- Stiffens a pallet bar of S355 steel, 94 x 10 x 1,000 mm, from below.
- Datum: middle of the bar's underside; x across, y along.
- The lowered bar lies on walls whose outer faces are at y ±337. A pallet may put 3.68 kN on each end, centred at y ±450.
- The walls are notched below the bar, out to x 14.5; the notch floors, 25 mm down, can carry load.
- Moving beams at y ±380 to ±400 have notches from x -5.5 to 14.5, 28 mm deep.
- Between the walls, a moving tie has its face at x -5.5 and fixed blocks theirs at x 10. The blocks are 48 mm long, with their middles at y 0 and ±279.4.
- At each end a thin upright cover is screwed on, its inner face at y ±412.5, with two M3 screws at x 2.5, 7 and 19 mm below the bar.
- Indoor use, repeated loading.
- Needed: 400 a year.

The bar's end is a cantilever: 3.68 kN x 113 mm = 416 N m at the wall. Alone, its 94 x 10 mm section would see 265 MPa. That is too near the yield of S355 for a load that returns with every pallet.

A rib 12 mm wide and 25 mm deep uses the full depth of the notch and also bears on its floor. Bar and rib together see 115 MPa. The width leaves 2 mm to the moving tie and 1.5 mm to the blocks.

The rib is 825 mm long, so its ends are the faces for the end covers. Beyond them the bare bar sees 3.68 kN x 37.5 mm, only 88 MPa. Each end has two M3 threads, 8 mm deep.

Bright flat bar of S355 already has the section, so it is only sawn and tapped. It welds well to a bar of the same steel, and both are zinc plated afterwards.

A common fillet has no room beside the tie or the blocks. So the weld, with 4 mm legs, runs only along the side away from the tie and stops 5 mm short of each block. Over the 75.5 mm from the rib's end to the wall it brings 17.8 kN into the rib, which is 84 MPa in its 2.8 mm throat.

CAD program (CadQuery, mm):

```python
"""Bar rib. Welded under its bar, clear of the tie and the fixed blocks.

x = 0 is the middle of the rib, which lies at x 2.5 of the bar. z = 0 is the bar's underside; the constants give heights in the vehicle, where it lies at WALL_TOP.
"""

import cadquery as cq

PITCH = {3: 0.5, 4: 0.7, 5: 0.8, 6: 1, 8: 1.25, 10: 1.5, 14: 2, 16: 1.5, 18: 1, 22: 1.5}  # M16, M18 and M22 are fine
WALL_TOP = 144
RIB_W = 12
RIB_LOW = 119
RIB_END = 412.5
SKIRT_SCREW_ZS = (125, 137)


def tap(body, face, spots, d, depth):
    """Blind threads, with the core hole three pitches deeper."""
    core = round(d - PITCH[d] + 0.01, 1)
    for width, deep in ((d, depth), (core, depth + 3 * PITCH[d])):
        body = body.faces(face).workplane(origin=(0, 0, 0)).pushPoints(spots).hole(width, deep)
    return body


FAR = ">Y"
NEAR = "<Y"

rib = cq.Workplane("XY", origin=(0, 0, RIB_LOW - WALL_TOP)).box(
    RIB_W, 2 * RIB_END, WALL_TOP - RIB_LOW, centered=(True, True, False)
)
for way in (NEAR, FAR):
    rib = tap(rib, way, [(0, z - WALL_TOP) for z in SKIRT_SCREW_ZS], 3, 8)

result = rib
```
